Three grippers hang side by side under a bar at 49 mm pitch, and each needs a sliding carrier with a 10 mm stroke; 300 a year. Positions count from the gripper's centre line and the bar's face. Two fixed 6 mm rods stand at x = -20.5, y = ±14.5 and end 59 mm down; two ball bushes, 12 × 19 mm, run on each. Between the rods hangs a 6 mm shoulder screw with a 10 mm head 50 mm down, carrying a 10.4 mm return spring that is 35 mm long when the carrier is raised, and inside it a stop sleeve, 8 × 25 mm. A fixed 11.7 mm piston at x = 4, with a seal for a 12 mm bore, reaches 23.7 mm down and pushes with 56 N. The raised carrier's top is 10 mm down, against the piston's 15 mm collar. The gripper, 23.8 mm wide (x = -11.8 to 12) and 44 mm deep, bolts on 26 mm down with M3 screws at (-8, -17.5) and (8, 17.5); its 3 mm dowels stand 3 mm proud at (8, -17.5) and (-8, 17.5). It needs its own air from the front. A position switch behind the carrier needs a 4 × 2 mm magnet at x = 0, 15 mm down when raised. A 4 mm key must pass at (±11.1, ±11.1).

The carrier is an L: an arm over the gripper holds the cylinder, and an upright beside the gripper holds the guides. That keeps the arm 16 mm thick, although the bushes need 38 mm. It is milled from 6061 and anodised.

At 41 mm wide it leaves 8 mm to its neighbour. The piston pushes 24.5 mm off the rods: 56 × 0.0245 = 1.4 N m, or 36 N on each bush.

Bush bores are 12.05 mm, so the bushes can be bonded in while on their rods and take the rods' true spacing. The spring's room is 11 mm in diameter and opens downwards, with its ceiling 5 mm below the top. Walls round the bush bores thin to 1.5 mm in front and behind, and to 1.2 mm beside the key ways. The bush bores are open at both ends and have no vent: a 4.5 mm hole through the 1.5 mm front wall would only let adhesive run out.

The cylinder is bored 14 mm deep and leaves a 2 mm floor. An M3 port in front leads through a 2 mm cross drilling and a 2.5 mm one, clear of the cylinder, down to the gripper. Four 5.5 mm ways let the key through.

CAD program (FreeCAD, mm):

```python
"""Station body, drawn raised. z = 0 lies 105 mm above the bar's face; the front is at -y."""

import math
import FreeCAD as App
import Part
from FreeCAD import Vector

PLAY = 0.02
DOWEL_FLOAT = 0.6  # a dowel that only clocks a piece goes into a slot so much longer than wide
SLIDE_PLAY = 0.05
FLANGE_PCD = 31.5
TOOL_DEPTH = 44
STATION_LEFT, STATION_TOP, STATION_LOW = -29, -115, -164
GRIPPER_W = 24
GRIPPER_TOP = -131
ROD_X = -20.5
ROD_Y = 14.5
ROD_D = 6
BUSH_D, BUSH_L = 12, 19  # two ball bushes on each rod take the cylinder's moment of 1.4 N m, 36 N each
SPRING_ROOM_D = 11
SPRING_CEILING = -120
KEY_WAY_D = 5.5  # a 4 mm key reaches the bar's screws through the middle station, so that the head comes off whole
CYLINDER_X = 4
CYLINDER_D = 12
CYLINDER_L = 14
GRIP_PORT_Z = -123.5
FEED_Y = -8.5
FEED_D = 2
SIDE_HOLE_X = 8
MAGNET_Z = -120
GRIPPER_SCREWS = [(-8, -17.5), (8, 17.5)]
GRIPPER_DOWELS = [(-x, y) for x, y in GRIPPER_SCREWS]  # on the other diagonal
DOWEL_HOLE = 3.3
Y = Vector(0, 1, 0)
Z = Vector(0, 0, 1)
COARSE = {2: 0.4, 2.5: 0.45, 3: 0.5, 4: 0.7, 5: 0.8, 6: 1, 12: 1, 16: 1.5}  # M12 and M16 are fine threads


def holes(way, at, d, depth, kind="drill", seat=(), sink=0, spare=3):
    """Like holes. way: where their mouths face. kind: drill, flat (bottom), tap, ream, or bore. seat: a counterbore's size and depth. sink: a countersink's size. spare: pitches drilled under a tap."""
    pitch = COARSE.get(d, 0)
    core = {"tap": d - pitch, "ream": round(d - 0.2, 1), "bore": math.floor(d) - 0.5}.get(kind, d)
    drilled = depth + {"tap": spare * pitch, "ream": 0.6}.get(kind, 0)
    down = way * -1
    tools = []
    for spot in at:
        p = Vector(*spot)
        tools.append(Part.makeCylinder(d / 2, depth, p, down))
        if drilled > depth:
            tools.append(Part.makeCylinder(core / 2, drilled, p, down))
        if seat:
            tools.append(Part.makeCylinder(seat[0] / 2, seat[1], p, down))
        if sink:
            tools.append(Part.makeCone(sink / 2, core / 2, (sink - core) / 2, p, down))
    return tools


def dowel_slot(way, spot, d, depth):
    """A slot for a dowel; it points at the z axis."""
    p = Vector(*spot)
    along = Vector(p.x, p.y, 0).normalize()
    side = Z.cross(along) * (d / 2)
    end = along * (d / 2)
    a = p - along * (DOWEL_FLOAT / 2)
    b = p + along * (DOWEL_FLOAT / 2)
    outline = Part.Wire([
        Part.LineSegment(a - side, b - side).toShape(),
        Part.Arc(b - side, b + end, b + side).toShape(),
        Part.LineSegment(b + side, a + side).toShape(),
        Part.Arc(a + side, a - end, a - side).toShape(),
    ])
    return Part.Face(outline).extrude(way * -depth)


def hole_and_slot(way, at, d, depth):
    """For two dowels either side of the z axis: the reamed hole locates, the slot clocks."""
    return holes(way, at[:1], d, depth, "ream") + [dowel_slot(way, at[1], d + PLAY, depth)]


def circle(pcd, angles):
    """Places on a bolt circle: at these angles."""
    return [(pcd / 2 * math.cos(math.radians(a)), pcd / 2 * math.sin(math.radians(a))) for a in angles]


def level(spots, z):
    return [(x, y, z) for x, y in spots]


FLANGE_SPOTS = circle(FLANGE_PCD, (45, 135, 225, 315))
FRONT = -TOOL_DEPTH / 2
RODS = [(ROD_X, -ROD_Y), (ROD_X, ROD_Y)]

STATION_HOLES = [
    holes(Z, level(RODS, STATION_TOP), BUSH_D + SLIDE_PLAY, 2 * BUSH_L, "bore", sink=BUSH_D + 0.6),  # the bushes are bonded while on their rods, and so take the rods' spacing
    holes(-Z, level(RODS, STATION_LOW), ROD_D + 0.5, STATION_TOP - 2 * BUSH_L - STATION_LOW),
    holes(-Z, [(ROD_X, 0, STATION_LOW)], SPRING_ROOM_D, SPRING_CEILING - STATION_LOW, "flat"),
    holes(Z, [(ROD_X, 0, STATION_TOP)], ROD_D + 0.5, STATION_TOP - SPRING_CEILING),
    holes(Z, [(CYLINDER_X, 0, STATION_TOP)], CYLINDER_D, CYLINDER_L, "bore", sink=CYLINDER_D + 1),
    holes(Z, level(GRIPPER_SCREWS, STATION_TOP), 3.4, STATION_TOP - GRIPPER_TOP, seat=(6, 3.2)),
    holes(-Z, [(0, FEED_Y, GRIPPER_TOP)], FEED_D + 0.5, GRIP_PORT_Z - GRIPPER_TOP + 1),
    hole_and_slot(-Z, level(GRIPPER_DOWELS[::-1], GRIPPER_TOP), 3, DOWEL_HOLE),  # the slot lies away from the upright
    holes(-Y, [(0, FRONT, GRIP_PORT_Z)], 3, 4, "tap"),
    holes(-Y, [(0, FRONT, GRIP_PORT_Z)], FEED_D, FEED_Y - FRONT),
    holes(-Y, [(SIDE_HOLE_X, FRONT, GRIP_PORT_Z)], 4, 5, "tap"),
    holes(Y, [(0, -FRONT, MAGNET_Z)], 4.05, 2, "flat"),
    holes(-Z, level(FLANGE_SPOTS, STATION_LOW), KEY_WAY_D, STATION_TOP - STATION_LOW),
]
STATION_OUTLINE = [(STATION_LEFT, STATION_TOP), (STATION_LEFT, STATION_LOW), (-GRIPPER_W / 2, STATION_LOW), (-GRIPPER_W / 2, GRIPPER_TOP), (GRIPPER_W / 2, GRIPPER_TOP), (GRIPPER_W / 2, STATION_TOP)]

points = [Vector(x, FRONT, z) for x, z in STATION_OUTLINE]
body = Part.Face(Part.makePolygon(points + points[:1])).extrude(Y * TOOL_DEPTH)
for tools in STATION_HOLES:
    for tool in tools:
        body = body.cut(tool)

result = body
Part.show(result)
```
